- Sets a transformer's five voltage taps, 60° apart, by insulated stick. It must show the tap, click at it, and lock only there.
- Datum: shaft axis, seen from the front at the middle tap.
- Shaft: 16 mm with two upright flats 11 mm apart. The handle has 10 mm of it to sit on.
- Dial: fixed, 110 mm across, 8 mm thick, its face 18 mm behind the handle. At each tap it has a 9 mm hole at radius 42, above the axis, and a ball seat at radius 38, to the right.
- The handle carries an M8 × 35 lock screw and an M10 × 23 ball plunger for these.
- A steel partition stands 70 mm to the right; the handle swings 120° either way.
- Effort: 3 N m, and no more than 80 N on the stick.
- Outdoor cabinet; 300 a year.

The partition sets the length. An eye centred 46 mm below the shaft, 42 mm across, sweeps a radius of 67 mm and passes with 3 mm to spare. The stick then needs 3 / 0.046 = 65 N. Its hole is 26 mm, which leaves 8 mm of metal round it.

Everything lies in one plane, so the handle is laser-cut from 10 mm stainless 304 and needs only two tapped holes, one of them with a plain mouth. The mouth, 9 mm across and 4 mm deep, is for the lock screw: a bought screw's thread may stop three pitches, 3.75 mm, short of its head, which then couldn't seat on a hole tapped right through. Behind it the M8 thread has 6 mm, which is enough, as the thread only has to keep the screw in: the handle's pull on it is sideways, 3 / 0.042 = 71 N. The plunger has to bridge most of the 18 mm gap to the dial, so only about 6 mm of its thread is in the handle.

Upward, the arm narrows to a pointer that ends at about 57 mm. The lock screw goes through it. At a tap the screw enters the dial by 35 − 10 − 18 = 7 mm and its head seats. Between taps it meets the dial's face and its head stands 7 mm off, which anyone can see. But a screw threaded to its tip can still jam the handle there: tightened with 2 N m, it presses on the dial with 2 / (0.2 × 0.008) = 1250 N, and at a friction of 0.15 that holds 0.15 × 1250 × 0.042 = 7.9 N m, against the 3 N m that turns the handle. So with the screw as bought, the handle doesn't lock only at a tap. Before the handle is used, the screw must be changed: its designer is asked to turn its thread off to 6.4 mm, from 10 mm under the head down to the tip. Between taps the pointer's thread begins 7 + 4 = 11 mm under the head, so the screw's thread stops 1 mm short of it and can't bite. In the dial's 9 mm hole the thinner end leaves the handle 1.3 mm, or 1.8°, either way, which still holds it at its tap. The screw is drawn out by hand to change taps.

An ear to the right holds the ball plunger at radius 38.

The model, in CadQuery:

```python
"""Tap handle. An ear carries the ball plunger that clicks in at each tap. The lock screw's head seats on the pointer only there, and stands 7 off between two taps."""

import cadquery as cq

ON_BASE = (True, True, False)
CORNER_R = 5  # of flat pieces
SHAFT_D = 16
SHAFT_FLATS = 11
LEVER_T = 10
DIAL_D = 110
DIAL_HOLE_R = 42
LEVER_W = 32
LEVER_EYE_D = 42
LEVER_EYE_HOLE = 26
POINTER_W = 18
TAP_EYE_AT = 46
DETENT_R = 38
PLUNGER_D = 10
LOCK_MOUTH_D = 9  # clears the lock screw where its thread stops short of the head
LOCK_MOUTH_H = 4


def double_flat(play):
    flats = cq.Workplane("XY").box(SHAFT_FLATS + 2 * play, 2 * SHAFT_D, LEVER_T, centered=ON_BASE)
    return cq.Workplane("XY").circle(SHAFT_D / 2 + play).extrude(LEVER_T).intersect(flats)


def lever(eye):
    """A pointer above, and an eye for the hot stick so far below."""
    shoulder, neck, tip = 10, DIAL_HOLE_R + 4, DIAL_D / 2 + 3
    flank = [(LEVER_W / 2, -eye), (LEVER_W / 2, shoulder), (POINTER_W / 2, neck)]
    body = (
        cq.Workplane("XY")
        .polyline([*flank, (0, tip), *[(-x, y) for x, y in flank[::-1]]])
        .close()
        .extrude(LEVER_T)
    )
    for y, r in ((shoulder, 20), (neck, CORNER_R), (tip, 2)):
        body = body.edges("|Z").filter(lambda e: abs(e.Center().y - y) < 0.1).fillet(r)
    return (
        body
        .union(cq.Workplane("XY").center(0, -eye).circle(LEVER_EYE_D / 2).extrude(LEVER_T))
        .cut(cq.Workplane("XY").center(0, -eye).circle(LEVER_EYE_HOLE / 2).extrude(LEVER_T))
        .cut(double_flat(0.1))
    )


ear = (
    cq.Workplane("XY")
    .center(DETENT_R - PLUNGER_D, 0)
    .slot2D(4 * PLUNGER_D, 2 * PLUNGER_D)
    .extrude(LEVER_T)
)
handle = lever(TAP_EYE_AT).union(ear)
for spot, d in (((0, DIAL_HOLE_R), 8), ((DETENT_R, 0), PLUNGER_D)):
    handle = handle.cut(cq.Workplane("XY").center(*spot).circle(d / 2).extrude(LEVER_T))

# Once the lock screw's thread is turned off from 10 under its head, the rest of it ends in this mouth between taps, and can't bite.
mouth = cq.Workplane("XY", origin=(0, DIAL_HOLE_R, LEVER_T)).circle(LOCK_MOUTH_D / 2).extrude(-LOCK_MOUTH_H)
handle = handle.cut(mouth)

result = handle
```
